A servo's lead needs holding and protecting where it leaves the case.

- Datum: the outer face of the case's end wall, on the seam between the two case halves.
- Wall: 0.9 mm thick, with a notch 5 mm wide and 2.4 mm high. Half of it is in each case part, so it closes around this piece when the case is screwed together.
- Lead: three 1.2 mm cores side by side, 3.6 × 1.2 mm, lying flat on the seam.
- Inside, a circuit board's edge stands 1.7 mm behind the datum.
- The lead gets tugged and bent by hand when it is plugged in. Indoor use, with some dust.
- The lead must not slide, and no clamp or glue is wanted.
- 3,000 a year, and more for servos sold separately from the same tool.

Closing the case can do the clamping if this piece is soft and slightly too high for its notch. The neck is 2.7 mm high in a 2.4 mm notch. Its material above and below the lead totals 1.5 mm and loses 0.3 mm, a squeeze of 20%, which grips the cores.

Moulded TPE gives that softness without a curing step. The slot for the lead is formed by a slide, and the tool parts along the middle.

A flange on each side of the wall stops the grommet from moving in or out. Both are 6 × 3.2 mm, so they overlap the notch all round. The outer one is 1.6 mm long with rounded edges and supports the lead where it bends. The inner one is only 0.6 mm thick. With a neck of 1.0 mm it ends 1.6 mm behind the datum, 0.1 mm short of the board.

The model, in CadQuery:

```python
"""Grommet. X runs into the case from the outside of its wall. The neck is higher than its notch, so that it grips the lead."""

import cadquery as cq

EDGE_R = 0.4
MIDDLE_WALL = 0.9
PLAY = 0.1
CORE_D = 1.2
GROMMET_W, GROMMET_H, GROMMET_OUT, GROMMET_R = 6, 3.2, 1.6, 0.6
NOTCH_W, NOTCH_H, GROMMET_IN = 5, 2.4, 0.6
SQUEEZE = 0.2  # share of the grommet's wall that the shut case presses onto the lead

outer = (
    cq.Workplane("YZ")
    .rect(GROMMET_W, GROMMET_H)
    .extrude(-GROMMET_OUT)
    .edges("|X")
    .fillet(GROMMET_R)
    .faces("<X")
    .edges()
    .fillet(EDGE_R)
)
inner = (
    cq.Workplane("YZ", origin=(MIDDLE_WALL + PLAY, 0, 0))
    .rect(GROMMET_W, GROMMET_H)
    .extrude(GROMMET_IN)
    .edges("|X")
    .fillet(GROMMET_R)
)
neck = (
    cq.Workplane("YZ")
    .rect(NOTCH_W - 2 * PLAY, CORE_D + (NOTCH_H - CORE_D) / (1 - SQUEEZE))
    .extrude(MIDDLE_WALL + PLAY)
)
lead = cq.Workplane("YZ").slot2D(3 * CORE_D, CORE_D).extrude(2 * GROMMET_OUT, both=True)

grommet = outer.union(neck).union(inner).cut(lead)

result = grommet
```
